The right-hand post of a desktop gantry joins the base's side rail to the bridge beam. Measure y back from its front edge and z up from the bench; 300 are built a year.

On the inner face the rail takes M8 at y 23 and 77 and 6 mm dowels at y 50, all at z 50 and 112. The beam takes M8 at y 53 and 82, z 411 and 489, and dowels at y 43.5, z 407 and 493. A buffer needs an M4 thread at y 5.5, z 478. The front face holds a cover by M4, 20 mm out from the inner face, at z 434 and 466. A bracket hangs outside on M5 at y 26 and 76, z 321. The rail's underside is at z 21. The bridge pushes sideways with 105 N at z 450.

All the joints lie along one straight post, so I extrude it: a hollow 34 x 100 mm section in 6063, sawn to 479 mm. It starts level with the rail's underside and ends at 500.

The walls follow their work. The inner one, 6 mm, is clamped to rail and beam. The outer one is 5 mm and takes the bracket's M5 threads. Front and back are 10 mm, thick enough for the buffer's and cover's M4 threads and for M3 threads in the ends, which hold caps.

M8 heads seat inside on the inner wall, through 14 mm access holes in the outer one. With 105 N at 338 mm above the upper rail bolts, the post bends 0.08 mm if it stands alone, and about 0.02 if the beam keeps its top upright. The bolted faces are masked in the powder coat, so metal meets metal.

CAD program (FreeCAD, mm):

```python
"""Right column."""

import FreeCAD as App
import Part
from FreeCAD import Vector

PITCH = {2.5: 0.45, 3: 0.5, 4: 0.7, 5: 0.8, 6: 1, 8: 1.25}
CORE = {3: 2.5, 4: 3.3, 5: 4.2, 6: 5, 8: 6.8}
CLEAR = {3: 3.4, 4: 4.5, 5: 5.5, 6: 6.6, 8: 9}
FRAME_SLIP = 6.03
LEAD_IN = 0.4
HALF_W = 340
FLOOR_Z, PANEL_T = 19, 2
FRAME_Z = FLOOR_Z + PANEL_T
SIDE_BOLTS_Z = (50, 112)
CARRIAGE_Z = 28
CARRIAGE_T = 9
END_Z = CARRIAGE_Z + CARRIAGE_T / 2
BUFFER_THREAD = 8
BUFFER_Y = 28  # the buffer's height above the beam's middle
COLUMN_Y, COLUMN_W, COLUMN_D, COLUMN_TOP = 135, 34, 100, 500
COLUMN_IN, COLUMN_OUT, COLUMN_END = 6, 5, 10  # walls
COLUMN_GROOVES, GROOVE_W, GROOVE_DEPTH = (15, 85), 4, 2
COLUMN_BOLT_YS, ACCESS_D = (158, 212), 14
COLUMN_CAP_SCREWS = [(COLUMN_W / 2, y) for y in (COLUMN_END / 2, COLUMN_D - COLUMN_END / 2)]
BEAM_Z = 450
X_SEAT_Y = 173
BEAM_PORTS = [(y, z) for y in (-39, 39) for z in (-15, -44)]
BEAM_DOWELS = [(y, -5.5) for y in (-43, 43)]
COVER_SCREWS = (-16, 16)
X_COVER_SCREW = 360
CONTROL_Y = 106
CONTROL_Z = 337
SHELF_T = 6
BAR_H = 20
BAR_BOLTS = (55, 105)
UP = Vector(0, 0, 1)
DOWN = Vector(0, 0, -1)
LEFT = Vector(-1, 0, 0)
RIGHT = Vector(1, 0, 0)
FRONT = Vector(0, -1, 0)


def grid(x, ys, zs):
    return [(x, y, z) for y in ys for z in zs]


def level(points, z):
    return [(x, y, z) for x, y in points]


def drill(shape, way, points, d, depth):
    """Holes whose mouths lie at the points and look along way."""
    return shape.cut([Part.makeCylinder(d / 2, depth, Vector(*p), way * -1) for p in points])


def tap(shape, way, points, m, depth):
    """Blind threads; the core drill runs three pitches further."""
    shape = drill(shape, way, points, m, depth)
    return drill(shape, way, points, CORE[m], depth + 3 * PITCH[m])


def seat(shape, way, points, d, depth):
    """Reamed or bored holes with a lead-in."""
    shape = drill(shape, way, points, d, depth)
    return shape.cut([Part.makeCone(d / 2 + LEAD_IN, d / 2, LEAD_IN, Vector(*p), way * -1) for p in points])


def panel(xs, ys, radius):
    """A bar of the column's height with rounded upright edges, given by its limits."""
    bar = Part.makeBox(xs[1] - xs[0], ys[1] - ys[0], COLUMN_TOP - FRAME_Z, Vector(xs[0], ys[0], FRAME_Z))
    return bar.makeFillet(radius, [e for e in bar.Edges if e.BoundBox.ZLength > 1])


def column_dowels(x, y):
    """Between the column's bolts, in a frame whose origin lies at that y."""
    return grid(x, [sum(COLUMN_BOLT_YS) / 2 - y], SIDE_BOLTS_Z)


def from_beam(x, points):
    """Points of the beam's section, in the column's frame."""
    return [(x, X_SEAT_Y - z - COLUMN_Y, BEAM_Z + y) for y, z in points]


def column_bolts(x):
    """To the side rail and to the beam."""
    return grid(x, [y - COLUMN_Y for y in COLUMN_BOLT_YS], SIDE_BOLTS_Z) + from_beam(x, BEAM_PORTS)


end_y = X_SEAT_Y - END_Z - COLUMN_Y

post = panel((0, COLUMN_W), (0, COLUMN_D), 1.5)
post = post.cut(panel((COLUMN_IN, COLUMN_W - COLUMN_OUT), (COLUMN_END, COLUMN_D - COLUMN_END), 1))
for y in COLUMN_GROOVES:
    post = post.cut(panel((-GROOVE_DEPTH, GROOVE_DEPTH), (y - GROOVE_W / 2, y + GROOVE_W / 2), 0.5))

post = drill(post, RIGHT, column_bolts(COLUMN_IN), CLEAR[8], COLUMN_IN)
post = drill(post, RIGHT, column_bolts(COLUMN_W), ACCESS_D, COLUMN_OUT)
post = seat(post, LEFT, column_dowels(0, COLUMN_Y) + from_beam(0, BEAM_DOWELS), FRAME_SLIP, COLUMN_IN)
post = tap(post, LEFT, [(0, end_y, BEAM_Z + BUFFER_Y)], 4, BUFFER_THREAD)
post = drill(post, FRONT, grid(X_COVER_SCREW - HALF_W, [0], [BEAM_Z + z for z in COVER_SCREWS]), 4, COLUMN_END)
post = tap(post, UP, level(COLUMN_CAP_SCREWS, COLUMN_TOP), 3, 8)
post = tap(post, DOWN, level(COLUMN_CAP_SCREWS, FRAME_Z), 3, 8)
bar_bolts = grid(COLUMN_W, [CONTROL_Y + y - COLUMN_Y for y in BAR_BOLTS], [CONTROL_Z - SHELF_T - BAR_H / 2])
post = drill(post, RIGHT, bar_bolts, 5, COLUMN_OUT)

result = post.removeSplitter()
Part.show(result)
```
